Two fixed shelves in a serving robot each carry up to 10 kg on 300 mm plates, and are wiped all day. Each lies on an aluminium plate, 326 × 372 mm with corners of 138 mm radius and 3 thick, which takes the bending. The screws pass it in four slots, 4.5 mm wide and 7.5 long, so it too can slide lengthwise. The origin is the middle of that plate's top, y lengthwise. From both ends a steel tongue, 80 mm wide and 5 thick, reaches under the plate, with M4 threads at (±25, ±172). The lower shelf's end walls stand 391.5 mm apart at 8.5 mm below the origin, and wider above; the frame is welded, so their middle can be off by a millimetre. The sides are open, and guests should not see or touch the metal's edges. A 2 mm soft mat lies on top. At two per robot that makes 4,000 a year.

With the aluminium carrying the load, the shelf only has to be a clean skin, so it is an ABS moulding with a 3 mm deck and a skirt of about 2.5 mm. Its solid rim is up to 4.5 mm thick, and can show sink marks. One tool serves both levels, sized by the tighter lower one: 386 mm long, with about 2.7 mm left to each end wall, and 354 mm wide.

A raised rim holds the mat, with 344 mm between its sides. It stands only 0.5 mm above the mat, so the plates are held by the mat's grip alone; this must be tried with a wet mat and a quick stop. The skirt goes down 8.5 mm below the aluminium's top, past the metal's edge and the tongues. At the ends it has notches 83 mm wide, through which the tongues enter.

Four countersunk screws hold the shelf, with their heads under the mat. Their slots are 3 mm longer than wide, lengthwise, so the shelf can be centred between the walls before tightening. The aluminium must be moved along with it, as the skirt leaves it only 1.2 mm near its corners. The corner between deck and skirt is rounded to 1.5 mm inside.

CAD program (CadQuery, mm):

```python
"""Shelf. The top of its rim is at zero, 5.5 mm above the top of the aluminium plate."""

import math
import cadquery as cq

WALL = 3
ROOT_R = WALL / 2
FAR = 400  # reaches beyond the body
SHELF, SHELF_T = (177, 193, 110), 14  # half width, half length, corner radius
SHELF_RIM = 4.5
MAT_WELL = 2.5


def corners(x, y, about=(0, 0)):
    return [(about[0] + i * x, about[1] + j * y) for j in HANDS for i in HANDS]


HANDS = (-1, 1)
CLEAR = {2: 2.4, 3: 3.4, 4: 4.5, 5: 5.5, 6: 6.6, 8: 9}
SETTING = 3  # the length by which a slot lets the shelf be set
TUBE = 20
UPRIGHT_X = 50
CARRIER_T = 3
CARRIER_DROP = MAT_WELL + WALL + CARRIER_T
SHELF_SCREW = (25, 172)
RUNG_W = 2 * UPRIGHT_X - TUBE


def oval(size, z=0, inset=0):
    """Ten arcs, clockwise from -x round the rear: a flat one on each side, halved at -x and +x, and a tight one at each corner."""
    a, b, corner = size
    sin, cos = math.sin(math.pi / 8), math.cos(math.pi / 8)
    mean, spread = (a + b - 2 * corner * (cos - sin)) / (1 - cos + sin) / 2, (b - a) / (sin + cos - 1) / 2
    half = ((mean + spread, 22.5), (corner, 45), (mean - spread, 45), (corner, 45), (mean + spread, 22.5))

    x, y, heading = inset - a, 0, 90
    outline = cq.Workplane("XY", origin=(0, 0, z)).moveTo(x, y)
    for radius, turn in half * 2:
        r, start = radius - inset, math.radians(heading)
        middle, end = math.radians(heading - turn / 2), math.radians(heading - turn)
        via, to = (
            (x + r * (math.sin(start) - math.sin(way)), y + r * (math.cos(way) - math.cos(start)))
            for way in (middle, end)
        )
        outline = outline.threePointArc(via, to)
        (x, y), heading = to, heading - turn
    return outline.close().val()


def oval_body(size, *rows):
    """A loft through ovals: each row is (z, inset)."""
    return cq.Workplane(obj=cq.Solid.makeLoft([oval(size, z, inset) for z, inset in rows], True))


def dish(size, depth):
    """A rimmed oval deck with a skirt; its top is at zero."""
    return (
        oval_body(size, (-depth, 0), (0, 0.4))
        .faces(">Z")
        .edges()
        .fillet(2.5)
        .cut(oval_body(size, (-MAT_WELL, SHELF_RIM + 0.3), (1, SHELF_RIM)))
        .cut(oval_body(size, (-depth - 1, 2.5), (-MAT_WELL - WALL, 2.8)))
    )


def tongue_notch():
    """A channel along y that widens downwards by 3 degrees a side."""
    depth, half = 10, (RUNG_W + 3) / 2
    foot = half + depth * math.tan(math.radians(3))
    top, bottom = -CARRIER_DROP, -CARRIER_DROP - depth
    return (
        cq.Workplane("XZ")
        .polyline([(-half, top), (half, top), (foot, bottom), (-foot, bottom)])
        .close()
        .extrude(FAR, both=True)
    )


shelf = (
    dish(SHELF, SHELF_T)
    .edges()
    .filter(lambda edge: abs(edge.Center().z + MAT_WELL + WALL) < 0.01)
    .fillet(ROOT_R)
    .cut(tongue_notch())
)
for width, depth, taper in ((9, (9 - CLEAR[4]) / 2, 45), (CLEAR[4], WALL, 0)):  # countersunk slots
    shelf = shelf.cut(
        cq.Workplane("XY", origin=(0, 0, -MAT_WELL))
        .pushPoints(corners(*SHELF_SCREW))
        .slot2D(SETTING + width, width, 90)
        .extrude(-depth, taper=taper)
    )

result = shelf
```
